Design the long arm of a lid stay for a parts washer, 20,000 a year. A tipping plate at its top, held by a fusible link, lets the lid fall in a fire.

Datum: the knee pin; "up" is along the arm.

- Knee: 5 mm pin. The lower arm is 16 mm wide, its front face 7.5 mm ahead of the pin. This arm must stop against it, leaning 11.8 degrees further forward. A spring's toe presses this arm forward, 23 mm up.
- Plate pin: 5 mm, 186 mm up and 1.5 mm back. The plate is 21 mm wide inside. Under a pull its web butts on this arm, 14 mm ahead of the pin; in a fire it swings past at 12.5 mm.
- Link: 9 x 4.6 mm eye, 157 mm up, 13.7 mm ahead. It pulls upward with at most 180 N. Hot air must reach behind its solder, 177 mm up.
- Stay load: 73 N thrust, 307 N tension, which puts 540 N on the plate pin.

The arm is a strut, a stop and an anchor for the link. I make all three from one 1.5 mm DC01 channel in a progressive die, then powder coat it.

It is 20 mm wide outside and 17 mm inside, so it fits over the lower arm and into the plate with 0.5 mm on each side. The plate pin presses hardest, with 540 / (2 x 5 x 1.5) = 36 MPa.

The web runs 16 mm below the knee pin. Its edge meets the lower arm at 11.8 degrees, so no separate stop is needed.

An 8 mm wide hook is turned out of the web by 100 degrees. The extra 10 degrees keep the eye at its root. At 180 N, acting 2 mm from the web's middle, it sees 180 x 2 / 3 = 120 MPa in bending.

An 8 x 11 mm vent lies behind the solder. The sides' rounded tops stay within 10.5 mm of the plate pin, so the plate's web clears them.

The part in OpenSCAD (millimetres):

```openscad
// Upper arm. z runs up the arm from the level of the knee pin; y runs back from the web's front face, which is 12.5 ahead of that pin.

$fn = 96;
eps = 0.01;

STAY_T = 1.5;
STAY_R = 1.2;
PIN_HOLE = 5.5;
UPPER_W = 20;
UPPER_L = 186;
UPPER_PIN = 12.5;
TAIL = 16;  // the tail lands on the lower arm with the knee 7 past centre
PLATE_PIN = 14;
LINK_SCREW_UP = 11;
UPPER_SIDE = [
    [0, -TAIL], [20, -TAIL, 12], [PLATE_PIN + 7, UPPER_L + 8, 7],
    [4, UPPER_L + 8, 6], [4, UPPER_L, 0.8], [0, UPPER_L]
];
UPPER_HOLES = [[UPPER_PIN, 0], [PLATE_PIN, UPPER_L]];
LINK_SPAN = 40;
EYE_L = 4.6;
HOOK_W = 8;
HOOK_L = 6;
HOOK_ANGLE = 100;
VENT_L = 11;
VENT_Z = UPPER_L + LINK_SCREW_UP - LINK_SPAN / 2;  // lets hot air behind the solder
HOOK_Z = UPPER_L + LINK_SCREW_UP - LINK_SPAN - EYE_L / 2 + 1.2;

mid = STAY_T / 2;
setback = (STAY_R + mid) * tan(HOOK_ANGLE / 2);

function unit(v) = v / norm(v);

// The points of an arc of radius r that rounds corner p between a and b.
function arc(a, p, b, r) =
    let (
        u = unit(a - p),
        v = unit(b - p),
        half = acos(u * v) / 2,
        centre = p + unit(u + v) * r / sin(half),
        start = p + u * r / tan(half) - centre,
        from = atan2(start.y, start.x),
        sweep = (180 - 2 * half) * sign(cross(-u, v)),
        n = ceil($fn * abs(sweep) / 360)
    )
    [for (k = [0:n]) centre + r * [cos(from + sweep * k / n), sin(from + sweep * k / n)]];

// A face from corners [x, y] or [x, y, radius].
module outline(corners) {
    n = len(corners);
    xy = [for (c = corners) [c[0], c[1]]];
    polygon([
        for (i = [0:n - 1])
            each len(corners[i]) > 2
                ? arc(xy[(i + n - 1) % n], xy[i], xy[(i + 1) % n], corners[i][2])
                : [xy[i]]
    ]);
}

// A link of the stay, with pin holes through both sides.
module channel(width, side, holes) {
    edge = width / 2;
    depth = max([for (c = side) c[0]]) + 1;
    intersection() {
        rotate([90, 0, 90])
            linear_extrude(2 * width, center = true)
                difference() {
                    outline(side);
                    for (p = holes)
                        translate(p) circle(d = PIN_HOLE);
                }
        linear_extrude(4 * UPPER_L, center = true)
            outline([
                [-edge, depth],
                [-edge, 0, STAY_R + STAY_T],
                [edge, 0, STAY_R + STAY_T],
                [edge, depth],
                [edge - STAY_T, depth],
                [edge - STAY_T, STAY_T, STAY_R],
                [-edge + STAY_T, STAY_T, STAY_R],
                [-edge + STAY_T, depth]
            ]);
    }
}

module window() {
    w = HOOK_W + 2 * STAY_T;
    h = HOOK_L - setback + HOOK_ANGLE * PI / 180 * (STAY_R + 0.38 * STAY_T) + 2 * STAY_T;
    translate([-w / 2, -eps, HOOK_Z - setback - STAY_T])
        cube([w, STAY_T + 2 * eps, h]);
}

module vent() {
    translate([0, STAY_T + eps, VENT_Z])
        rotate([90, 0, 0])
            linear_extrude(STAY_T + 2 * eps)
                offset(r = 1)
                    square([HOOK_W - 2, VENT_L - 2], center = true);
}

module hook() {
    miter = mid * tan(HOOK_ANGLE / 2);
    tip = [mid - HOOK_L * sin(HOOK_ANGLE), HOOK_Z + HOOK_L * cos(HOOK_ANGLE)];
    across = mid * [cos(HOOK_ANGLE), sin(HOOK_ANGLE)];
    rotate([90, 0, 90])
        linear_extrude(HOOK_W, center = true)
            outline([
                [0, HOOK_Z - HOOK_L],
                [0, HOOK_Z - miter, STAY_R],
                tip - across,
                tip + across,
                [STAY_T, HOOK_Z + miter, STAY_R + STAY_T],
                [STAY_T, HOOK_Z - HOOK_L]
            ]);
}

union() {
    difference() {
        channel(UPPER_W, UPPER_SIDE, UPPER_HOLES);
        window();  // the link's hook is turned out of a window in the web
        vent();
    }
    hook();
}
```
